The body of a helium cold head's drive, 300 a year, holds 8 bar around the crank, up to 19 when the relief valve there opens, and up to 27 bar at the valve. The origin is where the shaft axis x crosses the cylinder axis z. Below, it seals on a flange at z = -58 with a 90 mm bore and M12 threads at x = ±34, y = ±44, and may reach z = -77. A yoke 58 mm wide (y), 50 high and 14 thick moves ±12.5 mm along z on 12 mm rods. At x = 54 a motor plate enters with an 80 mm spigot, 10 long. At x = -54 a valve cover enters with a 66 mm spigot stepping to 64; its gas inlet lies between x = -50 and -35 and its O-ring at x = -29. A 62 × 14 bearing starts at x = -25. A cap with a 36 mm spigot closes the top at z = 57. Cylinder gas needs a 10 mm passage to the cover, and the block must lift off easily.

Bores enter from four sides and must line up, so I mill the block from one 6061-T6 billet, 108 mm square and 115 mm high, with a 19 mm plug below. Its surface stays bare.

The crank space is a round-ended pocket, 66 mm wide and 78 high, cut from the motor side. At the ends of its stroke the yoke keeps 2.5 mm at its rounded sides and 0.7 mm at the corners of its bosses. Four 13 mm holes run the full height, so four long bolts free the whole drive. They leave 4.5 mm of wall beside the pocket.

The 12 mm gas drilling starts at x = -32.5 in the plug's face and leans outwards by 10 degrees. Drilled upright, it would break out over the valve cover's O-ring. Leaning, it meets the 66 mm bore at about x = -40, inside the cover's inlet.

The part in CadQuery (millimetres):

```python
"""Drive block."""

from math import cos, radians, sin, tan
import cadquery as cq


def polar(r, *angles):
    return [(r * cos(radians(a)), r * sin(radians(a))) for a in angles]


def corners(u, v):
    return [(-u, -v), (u, -v), (u, v), (-u, v)]


PITCH = {3: 0.5, 4: 0.7, 5: 0.8, 6: 1, 8: 1.25, 12: 1.75}
CLEAR = {3: 3.4, 4: 4.5, 5: 5.5, 6: 6.6, 8: 9, 12: 13}
valve_bearing = (35, 62, 14)
face_seal_h = 1.5
face_seal_w = 2.5  # pocket for a 2 cord round a spigot
spigot_play = 0.08
lead_l = 1.5
edge = 0.5
lead_h = lead_l * tan(radians(30))  # lead-in for O-rings
feed_d = 12
block_w, block_up, block_down, block_corner = 108, 57, 58, 7
side = block_w / 2
head_bolts = corners(34, 44)
plug_d, plug_l = 90, 19  # spigot in the flange
plug_z = -block_down - plug_l
case_w, case_h, case_floor = 66, 78, -8.5  # crank space
window_d, valve_bearing_x = 54, -11
cover_bore, mouth_d, mouth_l = 64, 66, 20.5  # stepped, so that the bearing passes the seal's land and the O-ring passes the feed
feed_x, feed_tilt, feed_l = -32.5, 10, 50  # drilling from the warm space to the valve
cap_screws, cap_tap = corners(20, 20), 16
cap_bore = 36
cap_spigot_l = 14
rod_room_d = 14
bush_d = 20
bush_l = 27
retainer_d, retainer_t, retainer_screws, retainer_tap = 44, 4, polar(16, 0, 120, 240), 10
rod_gland_l = 4
disc_x = valve_bearing_x - valve_bearing[2]
cover_screws = polar(43, 45, 135, 225, 315)
cover_tap = 11
plate_screws, plate_tap = corners(43, 46), 9.5
register_d, register_l = 80, 10


def turned_x(*points):
    """A solid turned about X, from points (x, r)."""
    return cq.Workplane("XY").polyline(points).close().revolve(360, (0, 0, 0), (1, 0, 0))


def turned_z(*points):
    """A solid turned about Z, from points (r, z)."""
    return cq.Workplane("XZ").polyline(points).close().revolve(360, (0, 0, 0), (0, 1, 0))


def drilled(face, places, d, depth):
    return cq.Workplane(face).pushPoints(places).circle(d / 2).extrude(-depth)


def tapped(face, places, size, depth):
    thread = drilled(face, places, size, depth)
    core = drilled(face, places, round(size - PITCH[size], 1), depth + 1.6 * PITCH[size])
    return thread.union(core)


plug_r = (plug_d - spigot_play) / 2
plug = turned_z(
    (0, -block_down),
    (plug_r, -block_down),
    (plug_r, plug_z + lead_l),
    (plug_r - lead_h, plug_z),
    (0, plug_z),
)

body = (
    cq.Workplane("XY", origin=(0, 0, -block_down))
    .box(block_w, block_w, block_down + block_up, centered=(True, True, False))
    .edges("|Z")
    .chamfer(block_corner)
    .union(plug)
    .faces(">Z")
    .workplane(origin=(0, 0, 0))
    .hole(rod_room_d)
    .pushPoints(head_bolts)
    .hole(CLEAR[12])
)

case = (
    cq.Workplane("YZ", origin=(case_floor, 0, 0))
    .slot2D(case_h, case_w, 90)
    .extrude(side - case_floor)
)

register = turned_x(
    (side, 0),
    (side, register_d / 2 + lead_h),
    (side - lead_l, register_d / 2),
    (side - register_l - edge, register_d / 2),
    (side - register_l - edge, 0),
)
plate_face = cq.Plane(origin=(side, 0, 0), xDir=(0, 1, 0), normal=(1, 0, 0))

bearing_d = valve_bearing[1]
valve_bore = turned_x(
    (-side, 0),
    (-side, mouth_d / 2 + face_seal_w),
    (-side + face_seal_h, mouth_d / 2 + face_seal_w),
    (-side + face_seal_h, mouth_d / 2 + edge),
    (-side + face_seal_h + edge, mouth_d / 2),
    (-side + mouth_l, mouth_d / 2),
    (-side + mouth_l, cover_bore / 2 + lead_h),
    (-side + mouth_l + lead_l, cover_bore / 2),
    (disc_x, cover_bore / 2),
    (disc_x, bearing_d / 2 + lead_h),
    (disc_x + lead_l, bearing_d / 2),
    (valve_bearing_x, bearing_d / 2),
    (valve_bearing_x, window_d / 2),
    (0, window_d / 2),
    (0, 0),
)
cover_face = cq.Plane(origin=(-side, 0, 0), xDir=(0, 0, 1), normal=(-1, 0, 0))

cap = turned_z(
    (0, block_up),
    (cap_bore / 2 + lead_h, block_up),
    (cap_bore / 2, block_up - lead_l),
    (cap_bore / 2, block_up - cap_spigot_l - 1),
    (0, block_up - cap_spigot_l - 1),
)
cap_face = cq.Plane(origin=(0, 0, block_up), xDir=(1, 0, 0), normal=(0, 0, 1))

feed_axis = (-sin(radians(feed_tilt)), 0, cos(radians(feed_tilt)))
feed = (
    cq.Workplane(cq.Plane(origin=(feed_x, 0, plug_z), xDir=(0, 1, 0), normal=feed_axis))
    .circle(feed_d / 2)
    .extrude(feed_l, both=True)
)

retainer_z = plug_z + retainer_t
bush = turned_z(
    (0, plug_z),
    (retainer_d / 2, plug_z),
    (retainer_d / 2, retainer_z),
    (bush_d / 2 + edge, retainer_z),
    (bush_d / 2, retainer_z + edge),
    (bush_d / 2, retainer_z + rod_gland_l + bush_l),
    (0, retainer_z + rod_gland_l + bush_l),
)
retainer_face = cq.Plane(origin=(0, 0, retainer_z), xDir=(1, 0, 0), normal=(0, 0, -1))

result = (
    body.cut(case)
    .cut(register)
    .cut(tapped(plate_face, plate_screws, 5, plate_tap))
    .cut(valve_bore)
    .cut(tapped(cover_face, cover_screws, 5, cover_tap))
    .cut(cap)
    .cut(tapped(cap_face, cap_screws, 8, cap_tap))
    .cut(feed)
    .cut(bush)
    .cut(tapped(retainer_face, retainer_screws, 4, retainer_tap))
)
```
